- Right wall of a clean chamber and of the air box above it. The chamber side is wiped with 70% ethanol.
- Datum: mid-depth, at the top of the bearer it stands on. The roof's underside is at 995.3 mm.
- The air box's long walls have outer faces at ±256.8 mm. Pane guides start 1 mm beyond and run on behind this wall.
- Upright ribs behind it, in a separately welded case, have M4 threads at ±145 mm, heights 651.5 and 961.5 mm.
- Two pulley brackets behind it have M4 threads at ±218.8 and ±178.8 mm, height 969.5, and ±178.8, height 931.5 mm. Each must rest on its guide, whose length varies. A pulley bears 2 x 49 = 98 N.
- Switch plates on the chamber side need M4 threads at ±171.5 and ±191.5 mm, height 623.5 mm.
- Toward the rear, wires cross in 14 mm bushings at 100, height 771.5, and 20, height 901.5 mm.
- 400 a year.

Nearly everything here is a matter of holes, so I make the wall a flat laser-cut sheet, 513.6 x 995.3 mm, of 1.21 mm DC01. It needs no folds: the air box's long walls weld to it, and the guides back its upright edges. Flat powder-coated steel is also easy to wipe.

Each group of holes suits what it meets:

- Four 5.5 mm holes for the M4 rib screws. They give 0.75 mm of play all round, because case and air box are welded separately and will not match exactly.
- Six upright slots, 4.5 x 7.5 mm, for the pulley brackets. A bracket can settle 1.5 mm up or down until it rests on its guide. The guide then carries the 98 N, and the screws only hold the bracket to the wall.
- Four 5.4 mm holes for clinched M4 nuts, as nobody can hold a loose nut behind the wall when the switches are fitted.
- Two 14 mm holes for the bushings, which keep wires off the cut edge.

The part in FreeCAD (millimetres):

```python
"""Right liner."""

import FreeCAD as App
import Part
from FreeCAD import Vector

D = 590
H = 1885
T = 1.21
T_TOP = 1.52
CLEAR = {3: 3.4, 4: 4.5, 5: 5.5, 6: 6.6}  # clearance holes
CLINCH_HOLE = {3: 4.2, 4: 5.4, 6: 8.7}
GROMMET_HOLE = 14
WORK_Z = 890
IN_Y = D / 2 - T
ROOF_Z = H - T
BEARER_Z = WORK_Z - T_TOP
JAMB = 37
BOX_Y = IN_Y - JAMB  # outer faces of the air box
RIB_YS = (-145, 145)
LINER_SCREWS = [(y, z) for y in RIB_YS for z in (1540, 1850)]
BRACKET_SCREWS = [(75, 1858), (115, 1858), (115, 1820)]  # (v, z)
SWITCH_Y, SWITCH_Z = 231.5, 1488
PLATE_SCREWS = [(-60, 24), (-40, 24)]
INLET_Y = 30
INLET_Z = 1660
LINER_LEADS = [(20, 1790), (INLET_Y + 70, INLET_Z)]  # the case's earth, mains


def hole(y, z, d):
    return Part.makeCylinder(d / 2, T, Vector(0, y, z), Vector(1, 0, 0))


def upright_slot(y, z, length, width):
    """Slot along z; length is between the arc centres."""
    r = width / 2
    top = z + length / 2
    bottom = z - length / 2
    edges = [
        Part.Arc(Vector(0, y + r, top), Vector(0, y, top + r), Vector(0, y - r, top)).toShape(),
        Part.LineSegment(Vector(0, y - r, top), Vector(0, y - r, bottom)).toShape(),
        Part.Arc(Vector(0, y - r, bottom), Vector(0, y, bottom - r), Vector(0, y + r, bottom)).toShape(),
        Part.LineSegment(Vector(0, y + r, bottom), Vector(0, y + r, top)).toShape(),
    ]
    return Part.Face(Part.Wire(edges)).extrude(Vector(T, 0, 0))


def make_left_liner():
    """Side of the chamber and end of the air box; x points outward."""
    sheet = Part.makeBox(T, 2 * BOX_Y, ROOF_Z - BEARER_Z, Vector(0, -BOX_Y, 0))
    cuts = [
        upright_slot(s * (IN_Y - v), z - BEARER_Z, 3, CLEAR[4])  # the bracket comes down on its guide
        for v, z in BRACKET_SCREWS
        for s in (-1, 1)
    ]
    cuts += [hole(y, z - BEARER_Z, CLEAR[5]) for y, z in LINER_SCREWS]
    return sheet.cut(cuts)


liner = make_left_liner()
holes = [hole(y, z - BEARER_Z, GROMMET_HOLE) for y, z in LINER_LEADS]
holes += [
    hole(sy * (SWITCH_Y + y), SWITCH_Z + z - BEARER_Z, CLINCH_HOLE[4])
    for sy in (-1, 1)
    for y, z in PLATE_SCREWS
]

result = liner.cut(holes)
Part.show(result)
```
